- One of three idler gears in the output stage of a planetary reducer.
- Centre: 11 mm from the main axis, on a fixed-in-carrier hardened pin of 4 mm.
- Sun: 17 teeth, module 0.7, 20°, no shift; tips 13.3 mm, roots 10.15 mm.
- Ring: 46 teeth, tips at 31.2 mm, roots at 33.95 mm.
- The carriers above and below stand 6.4 mm apart.
- Load on the pin: 148 N rated, 297 N at peak, in both directions.
- Speed on the pin: about 250 rpm steadily, 1,435 rpm for a minute at a time.
- Grease for life; no regreasing.
- 12,000 a year. The input stage needs 12,000 more with the same teeth, 5.4 mm wide. Low unit cost is wanted.

Half the difference between ring and sun is 14.5 teeth, which no gear can have. With 14 teeth and a profile shift of +0.25, both meshes close at 11 mm. Tips come to 11.55 mm and roots to 8.4 mm.

Sintering suits 24,000 gears a year with one tooth form: the same die makes both widths by changing the fill. The gear is hardened, then its bore and faces are ground.

A needle bearing does not fit under the roots, so the gear runs on the pin itself, with a 4.04 mm bore. About 2.2 mm of steel remains below the roots. Rated pressure is about 7 MPa.

The width is 6 mm, which leaves 0.2 mm on each side. Chamfers 0.2 mm deep at both ends of the bore lead the pin in and hold grease. A 0.15 mm flat at their foot spares the punches a feather edge.

CAD program (FreeCAD, mm):

```python
"""Output planet."""

import math
import FreeCAD as App
import Part
from FreeCAD import Vector

SMALL_LEAD_IN = 0.2  # where the wall is thin or the seat short
MODULE, PRESSURE_ANGLE = 0.7, 20
PLANET_TEETH = 14
PLANET_SHIFT = 0.25  # closes both meshes, as the planets are half a tooth short
THINNING = 0.05  # off every tooth; the output has 0.9 degrees of backlash
ROOT_FILLET = 0.25
OUTPUT_PLANET_W = 6
PLANET_BORE = 4.04  # ground; runs in grease on its pin
PLANET_LAND = 0.15  # at the foot of the bore's chamfers, so that the punches have no feather edge


def polar(radius, angle):
    return Vector(radius * math.cos(math.radians(angle)), radius * math.sin(math.radians(angle)), 0)


def arc(start, middle, end):
    return Part.Arc(start, middle, end).toShape()


def spline(points):
    curve = Part.BSplineCurve()
    curve.interpolate(points)
    return curve.toShape()


def involute_outline(teeth, inner_r, outer_r, shift, thinning, fillet_r):
    """Spur teeth with filleted roots and the first tooth on +x."""
    alpha = math.radians(PRESSURE_ANGLE)
    base_r = MODULE * teeth / 2 * math.cos(alpha)
    half_at_base = (math.pi / 2 + 2 * shift * math.tan(alpha) - thinning / MODULE) / teeth + math.tan(alpha) - alpha
    last = math.sqrt((outer_r / base_r) ** 2 - 1)
    rolls = [last * (k / 5) ** 0.75 for k in range(6)]
    flank = [(base_r * math.hypot(1, t), math.degrees(half_at_base - t + math.atan(t))) for t in rolls]
    foot, head, pitch = flank[0][1], flank[-1][1], 360 / teeth

    # the root fillets run from the radial foot of the flank to the root circle
    centre_r = inner_r + fillet_r
    fillet_top_r = math.sqrt(centre_r**2 - fillet_r**2)
    fillet_end = foot + math.degrees(math.asin(fillet_r / centre_r))

    def root_fillet(at, side):
        top = polar(fillet_top_r, at + side * foot)
        bottom = polar(inner_r, at + side * fillet_end)
        centre = polar(centre_r, at + side * fillet_end)
        middle = centre + ((top + bottom) * 0.5 - centre).normalize() * fillet_r
        return top, middle, bottom

    edges = []
    for k in range(teeth):  # one pitch at a time, from the tip of a tooth to the next tooth
        at, after = k * pitch, (k + 1) * pitch
        down = [polar(r, at + half) for r, half in reversed(flank)]
        up = [polar(r, after - half) for r, half in flank]
        top_1, middle_1, bottom_1 = root_fillet(at, 1)
        top_2, middle_2, bottom_2 = root_fillet(after, -1)
        edges += [
            arc(polar(outer_r, at - head), polar(outer_r, at), polar(outer_r, at + head)),
            spline(down),
            Part.LineSegment(down[-1], top_1).toShape(),
            arc(top_1, middle_1, bottom_1),
            arc(bottom_1, polar(inner_r, at + pitch / 2), bottom_2),
            arc(bottom_2, middle_2, top_2),
            Part.LineSegment(top_2, up[0]).toShape(),
            spline(up),
        ]
    return Part.Face(Part.Wire(edges))


def gear_outline(teeth, shift=0):
    return involute_outline(teeth, MODULE * (teeth / 2 + shift - 1.25), MODULE * (teeth / 2 + shift + 1), shift, THINNING, ROOT_FILLET)


width = OUTPUT_PLANET_W
bore = PLANET_BORE
lead_in = SMALL_LEAD_IN

outline, land_r = gear_outline(PLANET_TEETH, PLANET_SHIFT), PLANET_BORE / 2 + PLANET_LAND
gear = outline.extrude(Vector(0, 0, width))
gear = gear.cut(Part.makeCylinder(bore / 2, width))
for z, direction in ((0, 1), (width, -1)):  # lead-ins, which also hold grease
    gear = gear.cut(Part.makeCone(land_r + lead_in, land_r, lead_in, Vector(0, 0, z), Vector(0, 0, direction)))

result = gear
Part.show(result)
```
